This axle carries a belt roller and is also what tensions the belt: two screws pull it outward, one at each end, so it can be set askew to steer the belt.

Measured from the axle's middle:

- Two ball bearings, 5 mm bore, each between 5.5 and 10.5 mm out. Their inner rings are 6.9 mm outside and must not creep.
- Shims of 5.1 mm bore from 10.5 to 11.5 mm.
- Sheet cheeks from 11.5 to 13 mm. Their flat top edges lie 2.4 mm below the axis, and the axle slides along them by 7 mm.
- M2.5 draw screws at 15 mm, square to the axle and along the slide.
- The roller's bore between the bearings is 9.5 mm.
- The belt pulls with 20 N along the screws and 20 N down onto the cheeks.
- Ribs leave 45 mm of length in all.

600 are needed each year, for dry indoor use.

Everything here lies on one line, so the part is turned from bar in steps. A collar, 6.5 mm across and 11 mm long, keeps the bearings apart and touches only their inner rings. The journals are 5.005 mm, a light press that stops the rings from creeping.

Outside the shims the ends drop to 4.8 mm. That puts their underside 2.4 mm below the axis, on the cheeks' edges, and lets the bearings pass over them freely in assembly. The ends run out to 36 mm overall, 3 mm past each draw screw.

The M2.5 threads go straight across the ends. They have 4.8 mm of thread, nearly two diameters, with 1.15 mm of metal on each side. Each screw pulls 10 N, so the bending at the bearing is about 10 × 7 / 10.9 = 6 MPa.

303 stainless turns and taps easily and will not rust where the ends slide bare.

The part in build123d (millimetres):

```python
"""Take-up axle."""

from build123d import *

EDGE_BREAK = 0.3
ROLLER_BEARING = (5, 6.9, 11, 5)  # 685
JOURNAL_K5 = 0.005
ROLLER_L = 21
AXLE_D = ROLLER_BEARING[0] + JOURNAL_K5
AXLE_L = 23
AXLE_COLLAR = 6.5
COLLAR_L = ROLLER_L - 2 * ROLLER_BEARING[3]
DRAW_Y = 15
TAKE_UP_AXLE_L = 36
AXLE_END_D = 4.8
BELOW = (Align.CENTER, Align.CENTER, Align.MAX)
WAYS = {"+X": (1, 0, 0), "-X": (-1, 0, 0), "+Y": (0, 1, 0), "-Y": (0, -1, 0), "+Z": (0, 0, 1), "-Z": (0, 0, -1)}


def facing(way, *points):
    """Places whose z axis points the given way."""
    return [Plane(point, x_dir=(0, 1, 0) if "X" in way else (1, 0, 0), z_dir=WAYS[way]).location for point in points]


def holes(places, diameter, depth):
    with Locations(*places):
        Cylinder(diameter / 2, depth, align=BELOW, mode=Mode.SUBTRACT)


with BuildPart() as part:
    Cylinder(AXLE_END_D / 2, TAKE_UP_AXLE_L)
    chamfer(part.edges().filter_by(GeomType.CIRCLE), EDGE_BREAK)
    Cylinder(AXLE_D / 2, AXLE_L - 2 * EDGE_BREAK)
    with Locations(*facing("+Z", (0, 0, AXLE_L / 2)), *facing("-Z", (0, 0, -AXLE_L / 2))):
        Cone(AXLE_D / 2, AXLE_END_D / 2, EDGE_BREAK, align=BELOW)
    Cylinder(AXLE_COLLAR / 2, COLLAR_L)
    holes(facing("+X", *[(AXLE_END_D / 2, 0, z) for z in (-DRAW_Y, DRAW_Y)]), 2.5, AXLE_END_D)

result = part.part
```
